Users of a laboratory analyser watch its pump and reservoirs through a window in the front door, and this part is the pane. Take the middle of the opening's lower edge, on the door's outer face, as datum. The opening is 554 mm wide and 235 high. The 3 mm door skin is flat below it and in narrow strips beside it; above it, the skin is hollowed about a vertical axis 222.7 mm in front of the face, at 350 mm radius, so the hollow is 127 mm deep in the middle. The pane must close the opening and pass from the flat skin to the hollow one, behind a 1 mm gasket. The door's steel frame stands 7 mm outside the opening at the left, 12 at the right and 9.5 below; from 15 mm above the datum upward, equipment begins 154 mm behind the face. It sees hands, splashes and wiping. 300 are needed a year.

The pane has to be clear and join two differently shaped skins, so I form it in one piece from 3 mm acrylic sheet, drawn over a hump and trimmed.

Its front lies 4 mm behind the door's face: 3 mm of skin and 1 mm of gasket. The hollow part therefore has a 354 mm radius about the skin's own axis. At 566 × 254 mm the pane laps the opening by 6 mm at the sides, 9 below and 10 above, inside the frame.

The lowest 53 mm of the opening stay flat. A ledge then rises rearward at 12° to meet the hollow. That slope lets the pane leave the hump and drains splashes forward. The curve is 620 mm long over a 544 mm chord, a stretch of 14%; the ledge draws more. Together they cover about 155,000 mm² where the flat sheet had 103,000, so the 3 mm wall thins to about 2 mm on average, and further on the ledge, where the first pane must be measured. The model shows 3 mm throughout; as the front lies on the hump, the thinning is all at the back and the fit stays. Front radii of 4 mm soften the bends, and the back of the pane reaches 134 mm, clear of the equipment.

The model, in build123d:

```python
"""Main window. The brief's datum lies at x = 435, y = 0, z = 367; y runs rearward and z up."""

import math
from build123d import *

X, Y, Z = Vector(1, 0, 0), Vector(0, 1, 0), Vector(0, 0, 1)
CUT, KEEP = Mode.SUBTRACT, Mode.INTERSECT


def about(half, middle=0):
    return middle - half, middle + half


W = 1000
H = 890
DOOR_Z = 342
WALL = 3
EDGE_R = 4
HOLLOW_X, HOLLOW_HALF, HOLLOW_R = 435, 270, 350
HOLLOW_Y = -math.sqrt(HOLLOW_R**2 - HOLLOW_HALF**2)
WINDOW_ZS = (367, 602)
LEDGE_Z = 422
LEDGE_ANGLE = 12
GASKET_T = 1


def outline(corners):
    """A sketch from corners (u, v) or (u, v, radius)."""
    turn = sum(a[0] * b[1] - b[0] * a[1] for a, b in zip(corners, corners[1:] + corners[:1]))
    with BuildSketch() as sketch:
        Polygon(*[c[:2] for c in corners][:: 1 if turn > 0 else -1], align=None)
        for u, v, radius in (c for c in corners if len(c) > 2 and c[2]):
            fillet(sketch.vertices().sort_by_distance((u, v, 0))[0], radius)
    return sketch.sketch


def pull(axis, sketch, span, mode=Mode.ADD):
    """Extrudes a sketch along an axis; it is drawn in the two other axes, in their order."""
    plane = {"x": Plane.YZ.offset(span[0]), "y": Plane.XZ.offset(-span[0]), "z": Plane.XY.offset(span[0])}[axis]
    extrude(plane * sketch, amount=span[1] - span[0], dir={"x": X, "y": Y, "z": Z}[axis], mode=mode)


def prism(axis, corners, span, mode=Mode.ADD):
    pull(axis, outline(corners), span, mode)


def pads(axis, size, points, span, mode=Mode.ADD, r=0):
    """Rectangles of one size, with corner radius r, about the points."""
    with BuildSketch() as sketch:
        with Locations(*points):
            if r * 2 == min(size):
                SlotOverall(max(size), min(size), rotation=90 * (size[1] > size[0]))
            elif r:
                RectangleRounded(*size, r)
            else:
                Rectangle(*size)
    pull(axis, sketch.sketch, span, mode)


def block(xs, ys, zs, mode=Mode.ADD, r=0, axis="z"):
    spans = dict(x=xs, y=ys, z=zs)
    span = spans.pop(axis)
    pads(axis, [abs(b - a) for a, b in spans.values()], [tuple((a + b) / 2 for a, b in spans.values())], span, mode, r)


def rounds(axis, d, points, span, mode=Mode.ADD):
    with BuildSketch() as sketch:
        with Locations(*points):
            Circle(d / 2)
    pull(axis, sketch.sketch, span, mode)


PANE_Y = WALL + GASKET_T
PANE_XS, PANE_ZS = about(283, HOLLOW_X), (WINDOW_ZS[0] - 9, WINDOW_ZS[1] + 10)


def pane_body(wall, margin=0):
    """All that lies behind the window's face, or behind its inside."""
    slope, front = math.radians(LEDGE_ANGLE), PANE_Y + wall
    ledge = LEDGE_Z - wall / math.cos(slope)
    with BuildPart() as scoop:
        rounds("z", 2 * (HOLLOW_R + front), [(HOLLOW_X, HOLLOW_Y)], (DOOR_Z, H))
        prism("x", [(-20, ledge - 20 * math.tan(slope)), (200, ledge + 200 * math.tan(slope)), (200, H), (-20, H)], (0, W), KEEP)
        fillet([e for e in scoop.edges() if e.geom_type == GeomType.ELLIPSE], EDGE_R + wall)
    with BuildPart() as p:
        block((PANE_XS[0] - margin, PANE_XS[1] + margin), (front, 150 + wall), (PANE_ZS[0] - margin, PANE_ZS[1] + margin))
        add(scoop.part, mode=CUT)
        fillet([e for e in p.edges() if abs(e.center().Y - front) < 0.01 and abs(e.center().X - HOLLOW_X) < HOLLOW_HALF + 8 and LEDGE_Z - 10 < e.center().Z < PANE_ZS[1] - 10], EDGE_R - wall)
    return p.part


with BuildPart() as p:
    add(pane_body(0))
    add(pane_body(WALL, 1), mode=CUT)

result = p.part
```
